Fitters take a valve's pressure through a screwed-in port with a self-closing rubber core. Datum: the face of the body's boss, outward positive.

- Boss: M12 x 1 female thread, from -2 to -9.5 mm. Above it is a 12.4 mm smooth bore that widens to 13.2 mm at the face. The face is 14.5 mm across.
- Gauge needle: 3.2 mm in diameter, entering from outside.
- Rubber core: needs a smooth chamber 7 mm in diameter and 16 mm long, loaded from the inner end and closed there by a pressed bush, 7.08 x 5 mm.
- Cap: M8 x 0.75 female thread, 5.5 mm long, mouth at 21.9 mm; its washer lies at 27.85 mm and must be pressed.
- A tether ring, 7.2 mm bore and 1.6 mm thick, sits under the cap and must stay on when the cap is off.
- Tightened with a spanner to about 5 N m.
- Water at 20.7 bar, proof 31 bar, up to 121 °C. Two per valve, 40,000 a year.

Starting from 14 mm hexagon bar gives the spanner flats for nothing, so the port is sawn from brass C360 bar and turned from both ends. The hexagon is left standing for 3.5 mm.

A 13.9 mm collar lands on the boss. Directly under it, a groove of 10 mm diameter holds a 1.5 mm O-ring, squeezed 20% in the 12.4 mm bore. The seal then does not depend on thread or torque.

The chamber is reamed from the foot, 21 mm deep: 16 mm for the core and 5 mm for the bush. A 3.5 mm hole guides the needle in. The tip stands at 28 mm and presses the cap's washer by 0.15 mm. Below the cap's thread, a neck of 7 x 2 mm holds the tether's ring.

Groove and chamber leave only 1.5 mm of wall. At 5 N m the shear there is 5000 x 5 / 746 = 34 MPa, which brass bears.

CAD program (CadQuery, mm):

```python
"""Test port: origin at its foot, z outward; the boss's face is at z = 7.5."""

import math

import cadquery as cq

PORT_D = 12
PORT_RING = (10, 1.5)
PORT_GROOVE = 2
PORT_THREAD, PORT_SHOULDER = 5.5, 7.5
PORT_COLLAR_D, PORT_COLLAR, PORT_TUBE_D = 13.9, 10, 11
PORT_AF, PORT_HEX, PORT_CHAMFER, PORT_TOP = 14, (24, 27.5), (16.6, 0.75), 35.5
CAP_THREAD_D = 8
PORT_NECK = (7, 2)
PORT_TIP = (6.8, 1.2)
PROBE_D, CORE_BORE, CORE_SEAT, CORE_LEAD = 3.5, 7, 21, 0.4  # takes a 1/8 in gauge needle
REAM_STOCK = 0.2
REAM_SHORT = 0.8


def turned(*outline):
    """Revolves an outline of (diameter, height), closed along its axis."""
    corners = [(0, outline[0][1])] + [(d / 2, z) for d, z in outline] + [(0, outline[-1][1])]
    return cq.Workplane("XZ").polyline(corners).close().revolve(360, (0, 0, 0), (0, 1, 0))


def reamed(d, mouth, floor):
    """A flat-bottomed hole that is reamed nearly to its floor."""
    return turned((d, mouth), (d, floor - REAM_SHORT), (d - REAM_STOCK, floor - REAM_SHORT), (d - REAM_STOCK, floor))


def ring(bore, outside, z, height):
    """A washer, or what a grooving tool takes."""
    return cq.Workplane("XY").workplane(offset=z).circle(outside / 2).circle(bore / 2).extrude(height)


def hexagon(af, z, height):
    """A hexagon with flats toward y."""
    return cq.Workplane("XY").workplane(offset=z).polygon(6, af / math.cos(math.pi / 6)).extrude(height)


PORT_LOWER = [(PORT_D - 1.6, 0), (PORT_D, 0.8), (PORT_D, PORT_SHOULDER), (PORT_COLLAR_D, PORT_SHOULDER), (PORT_COLLAR_D, PORT_COLLAR), (PORT_TUBE_D, PORT_COLLAR + 1.4),
              (PORT_TUBE_D, PORT_HEX[0]), (PORT_AF, PORT_HEX[0]), (PORT_CHAMFER[0], PORT_HEX[0] + PORT_CHAMFER[1])]
PORT_UPPER = [(PORT_CHAMFER[0], PORT_HEX[1] - PORT_CHAMFER[1]), (PORT_AF, PORT_HEX[1]), (CAP_THREAD_D, PORT_HEX[1]), (CAP_THREAD_D, PORT_TOP - PORT_TIP[1] - 0.6),
              (PORT_TIP[0], PORT_TOP - PORT_TIP[1]), (PORT_TIP[0], PORT_TOP)]

port = (
    hexagon(PORT_AF, 0, PORT_TOP)
    .intersect(turned(*PORT_LOWER, *PORT_UPPER))
    .cut(ring(PORT_RING[0], PORT_AF, PORT_THREAD, PORT_GROOVE))
    .cut(ring(PORT_NECK[0], PORT_AF, PORT_HEX[1], PORT_NECK[1]))
    .cut(reamed(CORE_BORE, 0, CORE_SEAT))
    .cut(turned((CORE_BORE + 2 * CORE_LEAD, 0), (CORE_BORE, CORE_LEAD)))
    .cut(cq.Workplane("XY").circle(PROBE_D / 2).extrude(PORT_TOP))
)

result = port
```
